- Joins the foot of an instrument's column to a roller track in front of it, so that the column cannot nod.
- Datum: x from the column's middle, y back from the housing's front, z up from the bench (mm).
- The track's underside is at z 108. Two M4 countersunk screws come down through it at x ±14, y 21.2 and reach z 103.
- The column's pedestal has its underside at z 108 too. Two M5 screws come down at x ±18.5, y 52 and reach z 102.
- A 24 mm cable duct comes down through the pedestal at x 0, y 49 and must stay open.
- The pedestal's inner corner starts to curve at y 60.
- A belt runs below, its top edge at z 81.
- Worst load: 300 N along y, from a 60 N push at z 365 and 7 N m of the arm's weight, with the column's base at z 11 taken as a hinge.
- Dry, indoors. 40 a year.

Both undersides lie in one plane, so a flat plate is enough. It is laser-cut from 6 mm 5052-H32 and tapped. All four screws come from above and need threads here, and 6 mm gives the M5 screws 1.2 diameters of thread without a nut over the belt.

The outline is 50 × 45.5 mm. Its rear edge stops at y 59.5, just before the pedestal's corner curves. The cable duct becomes a notch 24 mm wide, open to the rear.

The notch leaves two legs, each 13 mm wide with an M5 thread in it. At the threads the legs keep 2 × 8 × 6 = 96 mm², so 300 N gives about 3 MPa. Stiffness and thread length set the thickness, not strength.

The model, in FreeCAD:

```python
"""Column tie."""

import FreeCAD as App
import Part
from FreeCAD import Vector

SIDES = (-1, 1)
TRACK_Z = 108
UPRIGHT_TOP_Y = 21.2
DUCT_D = 24
DUCT_Y = 49
TIE_HALF, TIE_Y, TIE_T = 25, (14, 59.5), 6  # the tie joins the pedestal to the track
TIE_BOLTS, TIE_SCREWS = [(side * 18.5, 52) for side in SIDES], [(side * 14, UPRIGHT_TOP_Y) for side in SIDES]

BOTTOM_Z = TRACK_Z - TIE_T


def holes(points, d):
    """Plain holes through the tie."""
    return [Part.makeCylinder(d / 2, TIE_T, Vector(x, y, BOTTOM_Z)) for x, y in points]


tie = Part.makeBox(2 * TIE_HALF, TIE_Y[1] - TIE_Y[0], TIE_T, Vector(-TIE_HALF, TIE_Y[0], BOTTOM_Z))
tie = tie.makeFillet(3, [e for e in tie.Edges if e.BoundBox.ZLength > TIE_T / 2])

# the arm's cables come down here
r = DUCT_D / 2
left, right = Vector(-r, DUCT_Y, BOTTOM_Z), Vector(r, DUCT_Y, BOTTOM_Z)
back = Vector(0, DUCT_D, 0)
duct = Part.Wire([
    Part.Arc(left, Vector(0, DUCT_Y - r, BOTTOM_Z), right).toShape(),
    Part.LineSegment(right, right + back).toShape(),
    Part.LineSegment(right + back, left + back).toShape(),
    Part.LineSegment(left + back, left).toShape(),
])
tie = tie.cut(Part.Face(duct).extrude(Vector(0, 0, TIE_T)))

for hole in holes(TIE_BOLTS, 5) + holes(TIE_SCREWS, 4):
    tie = tie.cut(hole)

result = tie
Part.show(result)
```
